On the back plate of a fly reel, a click pawl needs a fixed pin to swing and slide on. Taking the plate's inner face as zero, the pawl is 3.5 mm thick, has a slot 3.5 mm wide and 4.7 mm long, and must run with its lower face 0.4 mm up, under a removable DIN 6799 2.3 clip, 0.6 mm thick and 6 mm across; the spool sweeps past 6 mm up, and the plate is 2 mm thick with a 3 mm hole, countersunk 0.7 mm deep to 4.4 mm on its outer face, which must stay flush. The pawl pushes sideways with up to 20 N, in grease that water can reach, and the yearly need is 300.

The pin must suit a hardened pawl, survive damp and take peening. Phosphor bronze does all three, and the shape is plain turning.

A ledge 6.5 mm across and 0.4 mm thick holds the pawl off the plate and is wider than its slot. The journal is 3.35 mm, 0.15 mm under the slot's width, so the pawl both swings and slides. It runs up to 4.0 mm, which gives the pawl 0.1 mm of float below the clip. The clip's groove is 2.3 mm across and 0.65 mm wide, with a 1 mm cap above it. The top is then 5.65 mm up, 0.35 mm below the spool.

The 3 mm tail is peened into the countersink and finishes flush. With 20 N at the middle of the pawl, 2.15 mm up, bending in the tail is 43 / 2.65 = 16 MPa.

CAD program (FreeCAD, mm):

```python
"""Pawl pivot."""

import FreeCAD as App
import Part
from FreeCAD import Vector

BACK_T = 2
PEEN, TAIL_PLAY, TAIL_LEAD = 0.7, 0.04, 0.2  # countersink for a peened tail; the tail's play and chamfer as turned
PAWL_T = 3.5
PAWL_HOLE_D = 3.5
PAWL_PLAY = 0.15
RIVET_D, LEDGE_D, LEDGE_T, POST_FLOAT, POST_CAP = 3, 6.5, 0.4, 0.1, 1  # the ledge keeps the pawl off the plate
CLIP_GROOVE_D = 2.3
CLIP_T = 0.6
CLIP_PLAY = 0.05
JOURNAL_D = PAWL_HOLE_D - PAWL_PLAY
PAWL_Z = BACK_T + LEDGE_T
CLIP_Z = PAWL_Z + PAWL_T + POST_FLOAT


def tail(d, wall, peened):
    """A rivet tail below z = 0: spread into its countersink, or as turned, with the same metal in its length."""
    r = (d if peened else d - TAIL_PLAY) / 2
    metal = (d / 2) ** 2 * wall + PEEN**2 * (d / 2 + PEEN / 3)
    if peened:
        end = [(r, PEEN - wall), (r + PEEN, -wall), (0, -wall)]
    else:
        length = (metal + r * TAIL_LEAD**2) / r**2
        end = [(r, TAIL_LEAD - length), (r - TAIL_LEAD, -length), (0, -length)]
    points = [Vector(x, 0, z) for x, z in [(0, 0), (r, 0), *end, (0, 0)]]
    return Part.Face(Part.makePolygon(points)).revolve(Vector(0, 0, 0), Vector(0, 0, 1), 360)


peened = True
d = JOURNAL_D

groove = CLIP_Z - BACK_T
cap = groove + CLIP_T + CLIP_PLAY
ledge = Part.makeCylinder(LEDGE_D / 2, LEDGE_T)
post = ledge.multiFuse([
    Part.makeCylinder(d / 2, groove - LEDGE_T, Vector(0, 0, LEDGE_T)),
    Part.makeCylinder(CLIP_GROOVE_D / 2, CLIP_T + CLIP_PLAY, Vector(0, 0, groove)),
    Part.makeCylinder(JOURNAL_D / 2, POST_CAP, Vector(0, 0, cap)),
])

result = post.fuse(tail(RIVET_D, BACK_T, peened)).removeSplitter()
Part.show(result)
```
